Lab staff set a vial rack down on an instrument's deck without seeing its underside. Two of these parts bring it to its exact place.
- Deck: aluminium, 3 mm thick, with a reamed 5.98 mm hole for each; a flat sheet lies directly beneath it.
- Rack: its foot is 1.5 mm sheet that rests on the deck, with a 6.2 mm hole over one part and a slot of the same width over the other. The rack's floor is 14 mm above the deck.
- Full, the rack weighs about 2.5 kg. It may come down 2 mm off its place and must still find it.
- Staff lift it by 12 mm to draw it out, and it must then be free.
- Dilute acid drips on the deck and is wiped off.
- Quantity: 300 a year.

It is a plain pin with a long cone, turned from 303 stainless and passivated, since it is rubbed at every loading and sees acid.

The shank is 6.02 mm, pressed into the 5.98 mm hole, and a 0.4 mm chamfer starts it straight. Its end lies flush with the deck's underside, so the sheet below needs no hole.

Of the 14 mm length, 3 sit in the deck and 11 stand above it. That is under both the 12 mm lift and the rack's floor. The first 4 mm above the deck are straight, more than the foot's 1.5 mm, so the rack is located by the full diameter with 0.18 mm of play.

The last 7 mm taper to a 2 mm tip. A 6.2 mm hole can then be (6.2 - 2) / 2 = 2.1 mm off and still slip over it.

CAD program (OpenSCAD, mm):

```openscad
// Rack pin.

$fn = 96;

LEAD_IN = 0.4;
PRESS = 0.02;
PIN_D = 6;
PIN_L = 14;
PIN_CONE = 7;
PIN_TIP = 2;
PIN_SHANK = PIN_D + PRESS;  // the pin is as far over its size as the deck's hole is under it

r = PIN_SHANK / 2;

rotate_extrude()
    polygon([
        [0, 0],
        [r - LEAD_IN, 0],
        [r, LEAD_IN],
        [r, PIN_L - PIN_CONE],
        [PIN_TIP / 2, PIN_L],
        [0, PIN_L]
    ]);
```
